- A rib in a thin wing, just inboard of a control surface. It holds the two skins apart and ends the fixed trailing edge.
- Distances are aft from the leading edge of the local section, whose chord is 151 mm and thickness 11%.
- Spar: 2 mm plate at 36 mm, crossing at 25.8° to the rib's normal. It has a slot for a tab 5 mm high.
- Four foam webs end against the rib's inboard face, at 59, 81, 103 and 125 mm.
- The control surface hinges at 113 mm, on a line swept 19°, and turns 25° up and down. At rest it stands 1.1 mm from the outboard face.
- A servo lead with its 8 x 3 mm plug must pass through close behind the spar.
- Load: a few newtons from the skins and the hinge.
- 300 a year, two per aircraft.

With only a few newtons to carry, the rib's real work is to hold the section's shape and give glue an edge. A 2 mm plywood plate does that, and the laser cuts the curved outline to follow both skins.

It starts behind the spar with a 5 mm high tab. The spar's slot is widened for the slanted crossing, so the tab can stay square.

The rib runs on past the hinge to about 135 mm, where only 3.6 mm of depth is left between the skins. It therefore closes the wing beside the whole front part of the control surface, and a thinner tail would be fragile to handle.

The control surface has too little room beside the rib. Because its hinge is swept, its lower front corner swings 1 mm inboard at 25° up and leaves only 0.1 mm, less than the play in placing a glued plate. The control surface's designer is therefore asked to end it 0.5 mm further outboard, which leaves 0.6 mm at 25° up and 1.6 mm at rest. The rib keeps its shape and place.

A 9.5 x 4.5 mm slot at 48 mm lets the servo's plug through, so the lead can be made up beforehand. A second slot, 36 x 6 mm, saves weight in the deep part of the rib.

CAD program (CadQuery, mm):

```python
"""Elevon rib, drawn flat. The solid's x runs aft from the aircraft's nose, so the local leading edge lies at x = 256.9; its y runs up from the plane in which the skins part, its z outboard.
The names in the code keep the aircraft's axes: x outboard from the centre line, y aft from the nose, z up."""

import math
import cadquery as cq

ROOT_X = 158  # panel seam
ROOT_LE = 156.5
LE_SWEEP = 28
TE_SWEEP = 16
TE_CURVE = [(0, 430), (20, 415), (40, 402), (60, 392), (100, 378), (140, 368), (165, 364), (185, 363.5), (205, 367), (230, 374)]
THICKNESS, BLUNTNESS, CAMBER, REFLEX_AT = 0.11, 0.35, 0.38, 0.9  # reflexed wing section
SKIN = 0.5
GLUE_LINE, RIM_GAP = 0.1, 0.08  # each skin's distance from what is bonded on it and from the parting plane
BOND = SKIN + 0.19  # depth under the outside at which frames and fittings are bonded
ELEVON_X = 348


def tan(degrees):
    return math.tan(math.radians(degrees))


def steps(a, b, count):
    return [a + (b - a) * k / count for k in range(count + 1)]


def faired(points):
    """The curve of a batten through the points, as a function."""
    xs, ys = zip(*points)
    h, bend = [b - a for a, b in zip(xs, xs[1:])], [0.0] * len(xs)
    for _ in range(50):
        for i in range(1, len(h)):
            kink = (ys[i + 1] - ys[i]) / h[i] - (ys[i] - ys[i - 1]) / h[i - 1]
            bend[i] = (6 * kink - h[i - 1] * bend[i - 1] - h[i] * bend[i + 1]) / (2 * (h[i - 1] + h[i]))

    def at(x):
        i = min(max(sum(start <= x for start in xs) - 1, 0), len(h) - 1)
        b = (x - xs[i]) / h[i]
        a = 1 - b
        return a * ys[i] + b * ys[i + 1] + ((a**3 - a) * bend[i] + (b**3 - b) * bend[i + 1]) * h[i] ** 2 / 6

    return at


def crossing(is_past, a, b):
    """The place between a and b from which on is_past holds."""
    for _ in range(45):
        a, b = (a, (a + b) / 2) if is_past((a + b) / 2) else ((a + b) / 2, b)
    return b


trailing = faired([*TE_CURVE, *[(TE_CURVE[-1][0] + run, TE_CURVE[-1][1] + run * tan(TE_SWEEP)) for run in range(30, 420, 30)]])


def wing_le(x):
    return ROOT_LE + (x - ROOT_X) * tan(LE_SWEEP)


def foil_squared(s, chord):
    """Square of the wing's half thickness at the share s of its chord."""
    rest = 1 - s
    return s * (1.3 * THICKNESS * chord * rest * (1 + BLUNTNESS * rest**6)) ** 2


def foil_bias(s):
    """The share by which camber raises the upper skin and flattens the lower."""
    return CAMBER * math.tanh(3 * math.sqrt(s)) * (1 - (s / REFLEX_AT) ** 4)


def height(x, y, side):
    """Distance of the outside from the parting plane."""
    chord = trailing(x) - wing_le(x)
    s = (y - wing_le(x)) / chord
    return RIM_GAP + math.sqrt(foil_squared(s, chord)) * (1 + side * foil_bias(s)) + SKIN * s * s


def normal(x, y, side, e=1e-4):
    rise_x, rise_y = height(x + e, y, side) - height(x - e, y, side), height(x, y + e, side) - height(x, y - e, side)
    return cq.Vector(-rise_x, -rise_y, side * 2 * e).normalized()


def level(x, y, side=1, inset=0.0):
    """z of the face that lies inset under the outside."""
    return side * (height(x, y, side) - inset / abs(normal(x, y, side).z))


def at_chord(x, share):
    return wing_le(x) + share * (trailing(x) - wing_le(x))


PLY, PLAY = 2, 0.2  # aircraft plywood; play of a tab in its slot
ELEVON_RIB_X = ELEVON_X - PLY / 2 - GLUE_LINE
TAB, TAB_Z = 6, 2.5  # height of a full tab, of which this rib's has 1 less; level of the tab's middle and of the lead's slot
SPAR_Y = 202
SPAR_SWEEP = 25.8
RIB_END = 3.6
LEAD_SLOT, LEAD_Y = (9.5, 4.5), 305  # the servo's plug passes


def edge_under_skin(x, y0, y1, side):
    faces = (x - PLY / 2, x + PLY / 2)
    return [(y, side * min(side * level(face, y, side, BOND) for face in faces)) for y in steps(y0, y1, max(round((y1 - y0) / 4), 6))]


def rib_tail(x):
    return crossing(lambda y: level(x, y, 1, BOND) - level(x, y, -1, BOND) < RIB_END, at_chord(x, 0.5), trailing(x))


SLANT = PLY * math.hypot(1, tan(SPAR_SWEEP)) + PLY * tan(SPAR_SWEEP) + PLAY  # slot for a tab that comes in at the spar's sweep


def spar_y(x):
    return SPAR_Y + (x - ROOT_X) * tan(SPAR_SWEEP)


# From the spar, which takes its tab, back to the tail
front, tail = spar_y(ELEVON_RIB_X) + SLANT / 2, rib_tail(ELEVON_RIB_X)
upper = edge_under_skin(ELEVON_RIB_X, front, tail, 1)
lower = edge_under_skin(ELEVON_RIB_X, front, tail, -1)

tab = cq.Workplane("XY").pushPoints([(front - 0.5, TAB_Z)]).rect(5, TAB - 1).extrude(PLY / 2)
lead_slot = cq.Workplane("XY").pushPoints([(LEAD_Y, TAB_Z)]).slot2D(*LEAD_SLOT).extrude(PLY / 2)
long_slot = cq.Workplane("XY").pushPoints([(336, 2)]).slot2D(36, 6).extrude(PLY / 2)

result = (
    cq.Workplane("XY")
    .spline(upper, parameters=list(range(len(upper))))
    .lineTo(*lower[-1])
    .spline(lower[::-1], parameters=list(range(len(lower))))
    .close()
    .extrude(PLY / 2)
    .union(tab)
    .cut(lead_slot)
    .cut(long_slot)
    .mirror("XY", union=True)
)
```
